- Protects the threaded stem of a pressure gauge in the box and on the shelf, then is thrown away.
- Datum: the stem's flat sealing face.
- Thread: G1/2, 20.955 mm over the crests. The first full crest is 1.3 mm behind the face, and the thread runs to 16 mm behind it.
- A spigot, 6 mm in diameter, stands 3 mm out from the face and must not be knocked.
- A 21 mm collar begins 17.5 mm behind the face.
- It goes on with a straight push and comes off by hand without tools. It must not fall off in transit or leave chips in the thread.
- 20,000 a year.

A push fit needs a soft wall that stretches, so the cap is injection moulded in LDPE, 1.1 mm thick. A plain bore would either slip or jam with small changes in size. Eight ribs do the gripping instead. At the first crest they leave 20.66 mm, which pinches the thread by 0.3 mm. They hold only its first 4.7 mm, so the cap still pulls off by hand.

The cap is 26 mm long and 24.4 mm across its mouth. It reaches 15 mm up from the sealing face, which leaves 2.5 mm to the collar and the last millimetre of thread bare. The other 11 mm extends beyond the face. It keeps the floor 6.9 mm clear of the spigot and gives the fingers a hold.

The outside has 2° of draft and the ribs 0.5°, so the cap leaves its mould with a straight pull. The ribs' flanks slope into the wall.

The part in FreeCAD (millimetres):

```python
"""Thread cap, mouth up. z = 0 is the outside of its floor; the stem's sealing face comes to z = 11.

FACE_Y and CAP_Y are heights from the gauge's spindle; only their difference counts here.
"""

from math import cos, radians, tan
import FreeCAD as App
import Part
from FreeCAD import Vector

THREAD_D = 20.955
FACE_Y = -81
RELIEF_D = 18.4
CAP_D, CAP_L, CAP_T, CAP_DRAFT, CAP_R, CAP_Y = 24.4, 26, 1.1, 2, 2, -92
CAP_RIBS, RIB_W, RIB_L, CAP_GRIP = 8, 0.8, 17, 0.3
GRIP_Z = FACE_Y - CAP_Y + (THREAD_D - RELIEF_D) / 2


def drafted_cup(top_r, z, fillet_r):
    """Solid from z up to the rim, narrowing downwards, with a rounded bottom edge."""
    height = CAP_L - z
    bottom_r = top_r - height * tan(radians(CAP_DRAFT))
    cone = Part.makeCone(bottom_r, top_r, height, Vector(0, 0, z))
    bottom = [e for e in cone.Edges if e.CenterOfMass.z < z + 0.01]
    return cone.makeFillet(fillet_r, bottom)


def rib_profile(x, grow):
    """Upright rectangle at x, enlarged by grow on every side."""
    y = RIB_W / 2 + grow
    low, high = -grow, RIB_L + grow
    return Part.makePolygon([
        Vector(x, -y, low),
        Vector(x, y, low),
        Vector(x, y, high),
        Vector(x, -y, high),
        Vector(x, -y, low),
    ])


outside = drafted_cup(CAP_D / 2, 0, CAP_R)
inside = drafted_cup(CAP_D / 2 - CAP_T / cos(radians(CAP_DRAFT)), CAP_T, CAP_R - CAP_T)

# ribs with sloped flanks pinch the first turns of the thread
rib_x = (THREAD_D - CAP_GRIP) / 2
rib_h = 0.8
rib = Part.makeLoft(
    [rib_profile(rib_x, 0), rib_profile(rib_x + rib_h, rib_h * tan(radians(70)))],
    True,
    True,
)
rib.rotate(Vector(rib_x, 0, GRIP_Z), Vector(0, 1, 0), 0.5)
ribs = [
    rib.rotated(Vector(0, 0, 0), Vector(0, 0, 1), (i + 0.5) * 360 / CAP_RIBS)
    for i in range(CAP_RIBS)
]

# the ribs are left standing in the cavity
result = outside.cut(inside.cut(ribs))
Part.show(result)
```
